This plate closes the top of a walking robot's ring-shaped body and ties its six hip units together. Two are needed a year, for a dry laboratory.

Datum: ring centre and the body's top face; x runs toward a hip. The pattern repeats every 60°.
- Outline: 290 mm over the flats, corners of 115 mm radius. Opening: 176 mm.
- Hip blocks: tops 2 mm below the top face, inner faces at x = 124.6, from y = −32 to 21. At the top these faces are cut back 5.7 mm from y = −32 to −10.8, and the rest has a 0.4 mm chamfer. M3 threads at (139, −20), (139, 14.5), (130.5, −7.5) and (130.5, 14.5).
- Loose walls, 1 mm thick along the outline and 1.5 mm round the opening, end 1.3 mm below the top face. They must not be clamped.
- Wall tenons, 4.8 × 3 mm, at (138.8, 26.8) and (101.6, 99.7), end 2.1 mm below the top face.
- Loads: 5 N on top; up to 110 N in the plate's plane at each block.
- It must come off for service.

The plate has to locate six blocks and two walls yet clamp only the blocks. I rout it from 3 mm phenolic laminate, which is stiff, insulating and needs no tooling for two a year. Against a 2 mm sheet, bending stiffness rises by (3/2)³ = 3.4.

Only the outer 1 mm of thickness runs to the full outline. Below it, the land is set back 1.1 mm at the rim and 1.6 mm at the opening, which makes a rebate for each wall with 0.1 mm of play. The walls end 0.3 mm short of the ledge.

Each block gets a seat 1 mm deep and 53.2 mm long, open to the rim. An inward push of 110 N bears on only 29 mm of its edge, between the block's cutaway and a corner relief, and on 0.6 mm of its depth, beside the chamfer. That is 110 / (29 × 0.6) = 6.3 MPa on average and more at the end by the cutaway; the laminate stands over 100 MPa. Round reliefs of 6 mm clear the corners that a cutter can't make square. Round 6 mm recesses take the tenons, whose diagonal is 5.7 mm. The 24 screw holes are 3.2 mm.

CAD program (CadQuery, mm):

```python
"""Upper plate."""

import math
import cadquery as cq

LIMBS = 6
ROLL_Y = -16  # the roll axis lies beside the middle of its flat
M3 = 3
CLEAR = {M3: 3.2}
SERVO_FACE = 13.5  # middle plane to each lug face
SERVO_CROWN = 15.5
DISC_T = 2
FLAT_R, CORNER_R, OPENING_R = 145, 115, 88
PLATE_T, LEDGE, REBATE_PLAY = 3, 1, 0.1  # the walls hide all of a plate's edge but the ledge
SEAT_DEPTH, SEAT_PLAY, SEAT_RELIEF_D = 1, 0.1, 6  # recesses that locate what stands on a plate
SEAT_Z = PLATE_T - SEAT_DEPTH
OUTER_T, INNER_T = 1, 1.5
PLATE_SCREWS = [(139, -20), (139, 14.5), (130.5, -7.5), (130.5, 14.5)]
CLEAT_ANGLES = (5, 49)
CLEAT_INSET = 4.8
CLEAT_DEPTH = 1.5
ROLL_BEARING = (20, 27, 4)
ROLL_FLANGE = (28.5, 0.8)
ROLL_GAP = 5.5
END_PLAY = 0.1  # the hub between its flange and the horn
HORN_SHOULDER = 0.3
HORN_GAP = 0.5
HUB_Z = SERVO_CROWN - SERVO_FACE + HORN_GAP + DISC_T + HORN_SHOULDER
REAR_BEARING_Z = HUB_Z + END_PLAY
WINDOW_Z = REAR_BEARING_Z + ROLL_BEARING[2] + ROLL_GAP / 2
FRONT_BEARING_Z = WINDOW_Z + ROLL_GAP / 2 + ROLL_BEARING[2]
BLOCK_T = FRONT_BEARING_Z - ROLL_FLANGE[1]
BLOCK_FRONT = 142.2
BLOCK_NOSE = 16
BLOCK_TAIL = 37
BLOCK_R = BLOCK_FRONT - BLOCK_T


def polar(r, angle):
    return r * math.cos(math.radians(angle)), r * math.sin(math.radians(angle))


def round_ring(points):
    """The points of one hip station, at all six."""
    return [
        polar(math.hypot(x, y), math.degrees(math.atan2(y, x)) + 360 / LIMBS * i)
        for i in range(LIMBS)
        for x, y in points
    ]


ARC_CENTRE_R = (FLAT_R - CORNER_R) / math.cos(math.radians(30))
ARC_CENTRE = polar(ARC_CENTRE_R, 180 / LIMBS)


def rim(inset):
    """The ring's outline: a flat at each hip and a wide arc between."""
    return (
        cq.Workplane("XY")
        .transformed(rotate=(0, 0, 30))
        .polygon(LIMBS, 2 * ARC_CENTRE_R)
        .offset2D(CORNER_R - inset)
    )


CLEAT_RECESSES = [
    (ARC_CENTRE[0] + x, ARC_CENTRE[1] + y)
    for x, y in (polar(CORNER_R - OUTER_T - CLEAT_INSET, angle) for angle in CLEAT_ANGLES)
]
SEAT_CORNERS = [
    (BLOCK_R - SEAT_PLAY, ROLL_Y - BLOCK_NOSE - SEAT_PLAY),
    (BLOCK_R - SEAT_PLAY, ROLL_Y + BLOCK_TAIL + SEAT_PLAY),
]


def ring_plate():
    plate = rim(0).moveTo(0, 0).circle(OPENING_R).extrude(LEDGE)

    # the land between the rebates of the two walls
    land = (
        rim(OUTER_T + REBATE_PLAY)
        .moveTo(0, 0)
        .circle(OPENING_R + INNER_T + REBATE_PLAY)
        .extrude(PLATE_T)
    )
    plate = plate.union(land)

    # a seat for each roll block, open to the rim
    seat = (
        cq.Workplane("XY", origin=(0, 0, SEAT_Z))
        .moveTo(*SEAT_CORNERS[0])
        .rect(FLAT_R - BLOCK_R, math.dist(*SEAT_CORNERS), centered=False)
        .extrude(SEAT_DEPTH)
        .pushPoints(SEAT_CORNERS)
        .circle(SEAT_RELIEF_D / 2)
        .extrude(SEAT_DEPTH)
    )
    for i in range(LIMBS):
        plate = plate.cut(seat.rotate((0, 0, 0), (0, 0, 1), 360 / LIMBS * i))

    return (
        plate.copyWorkplane(cq.Workplane("XY", origin=(0, 0, PLATE_T)))
        .pushPoints(round_ring(CLEAT_RECESSES))  # for the panels' cleats
        .hole(SEAT_RELIEF_D, CLEAT_DEPTH)
        .pushPoints(round_ring(PLATE_SCREWS))
        .hole(CLEAR[M3])
    )


result = ring_plate().mirror("XY")
```
